- Closes the electronics end of a splash-exposed servo and sheds heat from its power transistors.
- Datum: the seam with the middle case; depths are measured down from it, x from mid-length.
- The middle case is 40 × 20 outside. Its lip stands 1.2 deep into this part, 1.0 inside the outline, with a 0.5 cord O-ring round it.
- M2 × 10 screws come from below on 35.5 × 15.5, heads up to 3.98 across and 2 high, each with a small O-ring, bore 2 and cord 0.5; 4.5 of thread must reach the middle case.
- The motor, centred at x = −9.8, is 17 across down to depth 4.1 and 15 across from there to its end at depth 6.6.
- The board's underside is at depth 4.4. Its free end, at x = 18.6, needs support from below.
- A soft 7 × 7 heat pad, 2.5 thick when free, lies under the board at x = 4.8; the transistors on the board's underside sink into it.
- An insulating sheet, 0.1 thick, lies on this part's floor round the pad.
- A rubber-sleeved lead leaves at x = 20, centred at depth 2.3; the sleeve's neck is 6.2 wide and 4 high when free, and backs the lip's O-ring where that crosses it.
- 10,000 a year.

Heat has to get from the pad to the air, which rules out plastic. I mill the cover from 6061-T6, outside first and then the cavity, and anodise it.

It is 7.7 mm high. The floor is 0.8 mm thick, which leaves 0.3 mm under the motor, 0.1 mm of it for the insulating sheet, and exactly the pad's 2.5 mm under the board. The cavity is cut in two steps: the upper one stops at the board's underside, and a round-ended well goes on to the floor. What remains at the end is a ledge that carries the last 1 mm of the board.

At the seam, a rebate 0.65 mm high leaves 0.4 mm beside the lip, so the 0.5 mm cord is squeezed by a fifth. The lead's notch is 5.6 mm wide and grips the sleeve by 0.3 mm a side. Corner pockets sink the screw seats to 5.5 mm from the seam, which leaves the 4.5 mm of thread asked for.

The model, in build123d:

```python
"""Bottom cover. Origin on its underside."""

import math
from build123d import *

LENGTH, WIDTH, CORNER_R = 40, 20, 1.2
COVER_H = 7.7
FOOT_CHAMFER = 0.3
EDGE_BREAK = 0.1
NOTCH, NOTCH_DEPTH, NOTCH_R, NOTCH_BLEND = 4.6, 1.9, 2.1, 0.8  # corner pockets for the screw heads
SCREW_X, SCREW_Y = 35.5, 15.5
SCREW_CLEAR = 2.2
SEAT_D, SEAT_DEPTH = 4.2, 0.3
SCREW_GLAND_D = 3.15
SCREW_GLAND_DEPTH = 0.4
CUT_CORNER, BLEND_R = 5.8, 4.7
WALL = 0.9
REBATE_INSET = 0.6
REBATE_H = 0.65
REBATE_LEAD_IN = 0.15
FLOOR_T = 0.8
ROOM_W = 17.8
WELL_L = 35.2  # of the well in the floor, which keeps clear of the corner pockets
BOARD_Z = 3.3
BOARD_T = 1
GROMMET_W = 5.6
GROMMET_Z = BOARD_Z + BOARD_T


def level(z):
    return Plane.XY.offset(z)


def facing_down(x, z):
    return Plane((x, 0, z), x_dir=(1, 0, 0), z_dir=(0, 0, -1))


def room(inset):
    """The outline of a lip, rebate or cavity: it passes inside the corner screws."""
    x, y, cut = LENGTH / 2 - inset, WIDTH / 2 - inset, CUT_CORNER - inset * (2 - math.sqrt(2))
    with BuildSketch() as sketch:
        Polygon((x, cut - y), (x, y - cut), (x - cut, y), (cut - x, y), (-x, y - cut), (-x, cut - y), (cut - x, -y), (x - cut, -y), align=None)
        fillet(sketch.vertices(), BLEND_R - inset)
    return sketch.sketch


def body_outline():
    with BuildSketch() as sketch:
        RectangleRounded(LENGTH, WIDTH, CORNER_R)
    return sketch.sketch


def notched_outline(blend=0):
    """The case's outline less the four pockets for the screw heads."""
    with BuildSketch() as sketch:
        Rectangle(LENGTH, WIDTH)
        with GridLocations(LENGTH, WIDTH, 2, 2):
            RectangleRounded(2 * NOTCH, 2 * NOTCH, NOTCH_R, mode=Mode.SUBTRACT)
        if blend:
            fillet([v for v in sketch.vertices() if abs(v.X) > LENGTH / 2 - 0.01 or abs(v.Y) > WIDTH / 2 - 0.01], blend)
    return sketch.sketch


def oval(length):
    """The round-ended outline of the well."""
    with BuildSketch() as sketch:
        SlotOverall(length, ROOM_W)
    return sketch.sketch


with BuildPart() as cover:
    extrude(notched_outline(NOTCH_BLEND), NOTCH_DEPTH)
    chamfer(cover.edges().group_by(Axis.Z)[0], FOOT_CHAMFER)
    with BuildSketch(level(NOTCH_DEPTH)):
        add(body_outline())
    extrude(amount=COVER_H - NOTCH_DEPTH)
    chamfer(cover.edges().group_by(Axis.Z)[-1], EDGE_BREAK)
    # Seal rebate, cavity down to the board's ledge, and the well under it
    for outline, floor in ((room(REBATE_INSET), COVER_H - REBATE_H), (room(WALL), BOARD_Z), (oval(WELL_L), FLOOR_T)):
        with BuildSketch(level(floor)):
            add(outline)
        extrude(amount=COVER_H, mode=Mode.SUBTRACT)
    chamfer(cover.faces().sort_by(Axis.Z)[-1].inner_wires()[0].edges(), REBATE_LEAD_IN)
    # Notch for the grommet
    with BuildSketch(level(GROMMET_Z)), Locations((LENGTH / 2, 0)):
        Rectangle(4 * WALL, GROMMET_W)
    extrude(amount=COVER_H, mode=Mode.SUBTRACT)
    with Locations(facing_down(0, NOTCH_DEPTH)), GridLocations(SCREW_X, SCREW_Y, 2, 2):
        CounterBoreHole(SCREW_CLEAR / 2, SEAT_D / 2, SEAT_DEPTH)
        CounterBoreHole(SCREW_CLEAR / 2, SCREW_GLAND_D / 2, SEAT_DEPTH + SCREW_GLAND_DEPTH)

result = cover.part
```
